Needed 400 times a year: the rear wall of a vacuum drying chamber that works at up to 200 °C, with nitrogen, water and solvent vapour inside and the atmosphere's 0.101 N/mm² outside. It closes the rear end of a rectangular shell, 300 x 275 mm inside and 306 x 281 mm outside, with an outer corner radius of 15 mm; two upright ribs, 6 mm thick and 275 mm long, support it from behind, 60 mm either side of the centre. A gauge port's tube of 28 mm outside diameter enters at the centre, an earth post of 10 mm diameter stands on the outside 50 mm above and 25 mm to one side of it, and two sliding shelves, each with up to 20 kg on it, stop against the inside.

Atmosphere presses on this wall with 300 × 275 × 0.101 = 8.3 kN. The ribs cut it into bays, of which the middle one is the widest at 120 mm. A flat sheet of 3 mm then sees 0.101 × 120² / (2 × 3²) = 81 MPa. 316L yields at about 137 MPa at 200 °C, which leaves a margin of 1.7, and it resists the vapours.

The plate is laser-cut to 306 x 281 mm with corners of 15 mm, flush with the outside of the shell. It lies against the shell's end, so the seam is a plain inside corner that a torch reaches through the chamber's mouth. No folds are needed, and the shelves meet a flat face.

The port's hole is 28.1 mm, 0.1 mm over the tube, for a close weld. At the centre it lies midway between the ribs, where the wall bends half as much as beside them. After welding, the plate is electropolished with the chamber, so that residues wipe off.

CAD program (CadQuery, mm):

```python
"""Chamber back."""

import cadquery as cq

CHAMBER_W = 300
CHAMBER_H = 275
CHAMBER_T = 3
CHAMBER_R = 12
PORT_D = 28

back = (
    cq.Workplane("XY")
    .box(
        CHAMBER_W + 2 * CHAMBER_T,
        CHAMBER_H + 2 * CHAMBER_T,
        CHAMBER_T,
        centered=(True, True, False),
    )
    .edges("|Z")
    .fillet(CHAMBER_R + CHAMBER_T)
    .faces(">Z")
    .workplane(origin=(0, 0, 0))
    .hole(PORT_D + 0.1)
)

result = back
```
